Two feed lines of herbicide meet in this part of a spraying robot, pass one shut-off valve and leave by one outlet, at up to 3 bar and 2.4 litres a minute. From the middle of its underside, which lies on a flat floor, the inlet fittings (M10 x 1, 10 mm studs) come in along x at 24 mm height and seat at x = ±50, the outlet elbow of the same thread comes from below on the centre line, the floor has holes for M5 screws at (-30, -16) and (30, 16), and the M12 x 1 valve cartridge enters from above with a nose that seals on a flat 20 mm below its seat. Five are needed a year, resistant to crop chemicals.

All the passages are straight holes, so a solid block milled and drilled from aluminium suits five a year. It is anodised against the chemicals.

The block is 100 x 50 x 40 mm; the inlet seats set its length. A 6 mm gallery runs through from end to end at 24 mm height and opens into the valve's 11 mm cavity just above its floor. Liquid from either side reaches the nose and can leave only through the valve's seat.

Below the floor a 3 mm passage leads to the outlet thread on the same axis. At 2.4 litres a minute the speed there is 5.7 m/s, a velocity pressure of 0.16 bar, which is bearable with every nozzle open.

Two 5.5 mm holes pass down through the block, with 10 mm of metal between them and the gallery.

CAD program (OpenSCAD, mm):

```openscad
// Manifold.

$fn = 96;

MANIFOLD = [100, 50, 40];
MANIFOLD_SCREWS = [[-30, -16], [30, 16]];
GALLERY_Z = 24;
SEAT_Z = 20;
ORIFICE = 3;
CAVITY_DRILL = 11;
CAVITY_THREAD = 13.5;
PORT_DRILL = 9;
PORT_DEPTH = 14;
PORT_THREAD = 12;
eps = 0.01;

w = MANIFOLD[0];
l = MANIFOLD[1];
h = MANIFOLD[2];

// A bore going up from the face at z = 0.
module bore(d, depth) {
    translate([0, 0, -eps])
        cylinder(d = d, h = depth + eps);
}

// Blind hole, threaded for part of its depth.
module tapped(d, thread, drill, depth) {
    bore(drill, depth);
    bore(d, thread);
}

// Cartridge cavity, passage and bottom port on one upright axis.
module valve_cavity(y, top) {
    translate([0, y, top])
        rotate([180, 0, 0])
            tapped(12, CAVITY_THREAD, CAVITY_DRILL, top - SEAT_Z);
    translate([0, y, 0]) {
        tapped(10, PORT_THREAD, PORT_DRILL, PORT_DEPTH);
        bore(ORIFICE, top + eps);
    }
}

difference() {
    translate([-w / 2, -l / 2, 0])
        cube(MANIFOLD);

    valve_cavity(0, h);

    for (s = [-1, 1])
        translate([s * w / 2, 0, GALLERY_Z])
            rotate([0, -s * 90, 0])
                tapped(10, PORT_THREAD, PORT_DRILL, PORT_DEPTH);

    translate([-w / 2, 0, GALLERY_Z])
        rotate([0, 90, 0])
            bore(6, w + eps);

    for (p = MANIFOLD_SCREWS)
        translate(p)
            bore(5.5, h + eps);
}
```
